- Shuts fingers out of a lifting linkage and its gears. It rides on a frame that rises 60 mm.
- Datum: the frame's top face and the lift axis, with the frame down.
- Held on four M5 pillars, 25 mm high, at 104 mm to each side and 172 mm fore and aft.
- Passes through a fixed deck opening, 446 wide and 522 long with corners of 6 mm radius, whose rim tops out at +29 mm. No fingertip may fit between, and no gap may open at full lift.
- Gears stand up through it: one 365 mm across on the axis, one 65 mm across, 210 mm behind.
- A turning disc runs at +34 mm. Fixed steel lies at -38 mm.
- Knocks and washed floors; 1,000 a year.

A shallow box, open below, does the job: one 5052 sheet, 1.5 mm thick, laser cut, bent down on four sides, welded at the corners and powder coated. It is light to lift, and bends without cracking at a 2 mm inside radius.

Outside it measures 438 by 514 mm, which leaves 4 mm to the deck's opening along each side: free to move, too narrow for a fingertip. The corners keep to this too, with 3.8 mm. Sides that ended with their bends, 3.5 mm short of the corners, would leave a 2.8 mm slot into the box and room for a 7 mm round beside the rim. So below the bend each side runs on by 2 mm at both ends and meets its neighbour edge to edge, and the corners are welded shut from the lower edge to the top, and rounded, ahead of coating.

The lower edge is set by both ends of the stroke. Raised by 60 mm, it must still reach below the rim; lowered, it must miss the steel. At -36 mm it laps the rim by 5 mm when up and clears the steel by 2 mm when down. The top lies at +26.5 mm, 7.5 mm under the disc.

With the lift up, a finger can enter that 7.5 mm slot. ISO 13857 asks for 20 mm from such a slot to the danger. The large gear lies 36 mm in, but the small one only 14.5 mm from the rear edge: 5.5 mm too near. So an aluminium strip is bonded onto the coated top between the small gear's hole and the rear bend, 80 mm long, 6 mm wide and 4 mm high. It narrows the slot there to 3.5 mm, from which 2 mm is enough; the gear lies 10 mm behind the strip's outer face. Past the strip's ends, the small gear is 29 mm from the rear edge.

Two overlapping holes, 371 and 71 mm, clear the gears by 3 mm. Four 6 mm holes take the M5 screws.

The part in CadQuery (millimetres):

```python
"""Lift skirt. Rises with the lift and still reaches into the deck's rim at full stroke: it shuts in the linkage and the gears.
Heights are from the floor: the frame's top face, lowered, is at z = 209. The lift axis is z, and +y points to the rear."""

import cadquery as cq


def grid(xs, ys):
    return [(x, y) for x in xs for y in ys]


HUMP_Z = 238
SKIRT_X = 219
SKIRT_Y = 257
SKIRT_LAP = 5
MODULE = 2.5
RING_TEETH = 144
PINION_TEETH = 24
PINION_AT = (0, MODULE * (RING_TEETH + PINION_TEETH) / 2)
SKIRT_T = 1.5
SKIRT_BOLTS = grid((-104, 104), (-172, 172))
PILLAR_H = 25
STROKE = 60
LIFT_Z = 189
LIFT_T = 20
LIFT_TOP = LIFT_Z + LIFT_T
SKIN_R = 2
STRIP, STRIP_Y = (80, 6, 4), 249.5  # between the pinion's hole and the rear bend


def barrel(diameter, z0, z1, points=((0, 0),)):
    return cq.Workplane("XY", origin=(0, 0, z0)).pushPoints(points).circle(diameter / 2).extrude(z1 - z0)


top, hem, bend = LIFT_TOP + PILLAR_H + SKIRT_T / 2, HUMP_Z - STROKE - SKIRT_LAP, SKIRT_T + SKIN_R
eaves = LIFT_TOP + PILLAR_H - SKIN_R  # where the bends begin


def folded(plane, across):
    """The section of bent sheet: two sides and the top, with a bend at each corner."""
    inside = across - SKIRT_T
    return (
        cq.Workplane(plane)
        .moveTo(-across, hem)
        .lineTo(-across, eaves)
        .tangentArcPoint((bend - across, top + SKIRT_T / 2), relative=False)
        .lineTo(across - bend, top + SKIRT_T / 2)
        .tangentArcPoint((across, eaves), relative=False)
        .lineTo(across, hem)
        .lineTo(inside, hem)
        .lineTo(inside, eaves)
        .tangentArcPoint((across - bend, top - SKIRT_T / 2), relative=False)
        .lineTo(bend - across, top - SKIRT_T / 2)
        .tangentArcPoint((-inside, eaves), relative=False)
        .lineTo(-inside, hem)
        .close()
    )


skirt = folded("XZ", SKIRT_X).extrude(SKIRT_Y - bend, both=True)
skirt = skirt.union(folded("YZ", SKIRT_Y).extrude(SKIRT_X - bend, both=True))

# below the bends the sides meet edge to edge, and a rounded weld fills each corner
sides = (
    cq.Sketch()
    .rect(2 * SKIRT_X, 2 * SKIRT_Y)
    .vertices()
    .fillet(SKIRT_T)
    .reset()
    .rect(2 * (SKIRT_X - SKIRT_T), 2 * (SKIRT_Y - SKIRT_T), mode="s")
)
skirt = skirt.union(cq.Workplane("XY", origin=(0, 0, hem)).placeSketch(sides).extrude(eaves - hem))

notch_x, notch_y = [across - SKIRT_T - SKIN_R / 2 for across in (SKIRT_X, SKIRT_Y)]
skirt = skirt.union(barrel(2 * SKIN_R, eaves - 1, top, grid((-notch_x, notch_x), (-notch_y, notch_y))))  # the weld also shuts the notch between the bends

for teeth, centre in ((RING_TEETH, (0, 0)), (PINION_TEETH, PINION_AT)):
    skirt = skirt.cut(barrel(MODULE * (teeth + 2) + 6, top - SKIRT_T, top + SKIRT_T, [centre]))
skirt = skirt.cut(barrel(6, top - SKIRT_T, top + SKIRT_T, SKIRT_BOLTS))

# bonded on; keeps fingers under the disc from the pinion
strip = cq.Workplane("XY", origin=(0, STRIP_Y, top + SKIRT_T / 2)).box(*STRIP, centered=(True, True, False))
skirt = skirt.union(strip)

result = skirt
```
